Wanted: the left half of the cover round the tail boom. It keeps spray off the boom, and carries a compass and two small radio units on top, about 0.1 kg with their mounts.

Positions are behind the mast, heights above the ground. The cover rests on three round formers and is glued to the first two: radius 85.6 mm at 335 mm, centred 415 mm high; radius 59.7 mm at 760 mm, 455 mm high; radius 32.9 mm at 1,201 mm, 497 mm high. A right half meets it on the machine's middle plane. In front it must tuck under the canopy, which ends at 362 mm. Behind, the tail cowl starts at 1,180 mm and overlaps it; a 2.9 mm screw from the cowl passes through into the last former, level with its centre.

The rotor's downwash, about 12 m/s, presses on both halves with some 10 N. Sun, chemicals, daily washing. 120 a year.

The three formers lie on one straight taper, so the cover is a half cone. I vacuum form it in ASA, which keeps its colour and toughness in the sun. A half-round shell, split at its widest, lifts off its mould without an undercut, and 120 a year suits a single simple mould.

The wall is 1.2 mm, which makes the half about 225 g. Its share of the downwash is 5 N spread over 0.9 m, and the units on top add 3 N at 3 g, so stiffness between formers matters more than strength, and the curve supplies it.

The outer radius falls from 89 to 33.5 mm. Inside, 0.1 mm is left round the formers, which the glue fills at the first two. The shell runs from 300 to 1,212 mm behind the mast: 62 mm under the canopy and 32 mm inside the cowl, so spray that falls from above enters at neither end. The trimmed edge stops 0.25 mm short of the middle plane, so the halves can't ride on each other. But that leaves a 0.5 mm slit along the top, right over the boom, through which spray and wash water would drip. So once both halves are on, I close the top seam with weatherproof film tape, 15 mm wide and 0.1 mm thick. It runs the whole 912 mm, since the top falls 30 mm toward the canopy and water would follow it to the end of a shorter tape. The mounts are glued on afterwards: their feet leave 0.15 mm over the skin, so the tape passes under them, and at 40 mm wide they still grip 12 mm of bare skin on each side of it. The lower seam stays open as a drain. One 3.2 mm hole lets the cowl's screw through.

The part in build123d (millimetres):

```python
"""Fairing left. x runs forward from the mast, so places behind it are negative; y runs to the left, z up from the ground."""

from collections import namedtuple
from build123d import *

X, Y, Z = Vector(1, 0, 0), Vector(0, 1, 0), Vector(0, 0, 1)
PITCH = {2.5: 0.45, 3: 0.5, 4: 0.7, 5: 0.8, 6: 1.0}  # ISO coarse threads
LEAD_IN = 0.4
SEAM = 0.25  # each formed half stops this far from the middle; film tape closes the slit along the top
FAIRING, FAIRING_WALL = [(-300, 412, 89), (-1212, 498, 33.5)], 1.2  # x, height of the centre, radius
FORMERS = (-335, -760, -1201)
Bore = namedtuple("Bore", "kind d at along depth through")


def at(origin, z=Z, x=None):
    """The place whose origin, z axis and x axis are given."""
    return Location(Plane(Vector(origin), x_dir=x, z_dir=z))


def drill(d, start, along, depth, through=True):
    return Bore("drill", d, Vector(start), Vector(along).normalized(), depth, through)


def bore_solid(b):
    r, air = b.d / 2, 3 if b.kind != "seat" else 0.01
    mouth = [(r + LEAD_IN, -air), (r + LEAD_IN, 0), (r, LEAD_IN)] if b.kind == "seat" else [(r, -air)]
    floor = [(r, b.depth), (0, b.depth)]
    if not b.through and b.kind in ("tap", "ream"):  # the drill goes deeper than the tap or reamer
        core, extra = (r - PITCH[b.d] / 2, 2 * PITCH[b.d]) if b.kind == "tap" else (r - 0.05, 1)
        floor = [(r, b.depth), (core, b.depth), (core, b.depth + extra), (0, b.depth + extra)]
    side = Face(Wire.make_polygon([(x, 0, z) for x, z in [(0, -air), *mouth, *floor]]))
    return Solid.revolve(side, 360, Axis.Z).moved(at(b.at, b.along))


def drilled(blank, holes=(), profile=None):
    """The blank with its holes. The piece remembers blank, holes and turned profile for its programs."""
    with BuildPart() as piece:
        add(blank)
        for hole in holes:
            add(bore_solid(hole), mode=Mode.SUBTRACT)
    part = piece.part
    part.blank, part.holes, part.profile = blank, list(holes), profile
    return part


def brick(x0, x1, y0, y1, z0, z1):
    return Solid.make_box(abs(x1 - x0), abs(y1 - y0), abs(z1 - z0), Plane((min(x0, x1), min(y0, y1), min(z0, z1))))


def fairing_at(x):
    """Height of the centre and radius."""
    (x0, z0, r0), (x1, z1, r1) = FAIRING
    share = (x - x0) / (x1 - x0)
    return z0 + (z1 - z0) * share, r0 + (r1 - r0) * share


def fairing_body(sink, past=0.0):
    ends = [(x, *fairing_at(x)) for x in (FAIRING[0][0] + past, FAIRING[1][0] - past)]
    return Solid.make_loft([Wire.make_circle(r - sink, Plane((x, 0, z), x_dir=Y + Z, z_dir=X)) for x, z, r in ends], ruled=True)


side = 1

with BuildPart() as shell:
    add(fairing_body(0))
    add(fairing_body(FAIRING_WALL, past=2), mode=Mode.SUBTRACT)
    add(brick(0, -1500, side * SEAM, side * 100, 0, 700), mode=Mode.INTERSECT)
z, r = fairing_at(FORMERS[-1])

result = drilled(shell.part, [drill(3.2, (FORMERS[-1], side * r, z), -side * Y, 3)])
```
